This is the cross member under the lift cylinder of a 1.4 t stacker. Build quantity is 300 a year.

Measure from the cylinder axis and from the floor. Two floor-level legs run fore and aft, inner faces at x = +-187.5, occupying heights 25 to 75. The member spans between them and is permanently joined to them. The cylinder stands on a separate beam 300 long (x) and 70 wide, which rests on this member at height 85 and is held by M10 screws at x = +-70, y = 0.

The cylinder presses down with 30 kN at each full-load lift. A moving carriage passes with its rear face at y = -40; the body's front wall is at y = 75. Keep at least 20 above the floor.

The member is a short, heavily loaded beam, so a solid bar does it: S355 flat, 110 x 30, sawn to 375 and welded between the legs.

It fills the depth available, from y = -35 to 75. That leaves 5 to the moving carriage and lets the rear edge meet the wall. With the cylinder's load spread evenly over 300, the bending moment is 15,000 x (187.5 - 75) = 1.69 kNm. The section modulus is 110 x 30^2 / 6 = 16,500 mm3, so the stress is 102 MPa. A 20 thick bar would see 230 MPa, too much for repeated lifts.

The bar lies at heights 55 to 85. Its top meets the beam, and its lower 20 overlaps the legs' sides, where it is welded. The two M10 threads go right through the 30, so the beam is bolted from above and chips fall out.

CAD program (FreeCAD, mm):

```python
"""Sill. Lies between the legs and carries the cylinder. Here the cylinder's axis is at x = 0, y = 90, and the underside lies on z = 0, which is 55 above the floor."""

import FreeCAD as App
import Part
from FreeCAD import Vector

SIDES = (-1, 1)
UP = Vector(0, 0, 1)
FORK_X = 247.5
MAST_Y = 90
BEAM_SCREW_X = 70
WALL_Y = 165
LEG_W = 120
LEG_IN = FORK_X - LEG_W / 2
SILL_Y = 55
SILL_H = 30


def block(x0, x1, y0, y1, z0, z1):
    return Part.makeBox(x1 - x0, y1 - y0, z1 - z0, Vector(x0, y0, z0))


def rods(d, points, way, length):
    return [Part.makeCylinder(d / 2, length, Vector(*p), way) for p in points]


sill = block(-LEG_IN, LEG_IN, SILL_Y, WALL_Y, 0, SILL_H)
sill = sill.cut(rods(10, [(s * BEAM_SCREW_X, MAST_Y, 0) for s in SIDES], UP, SILL_H))

result = sill
Part.show(result)
```
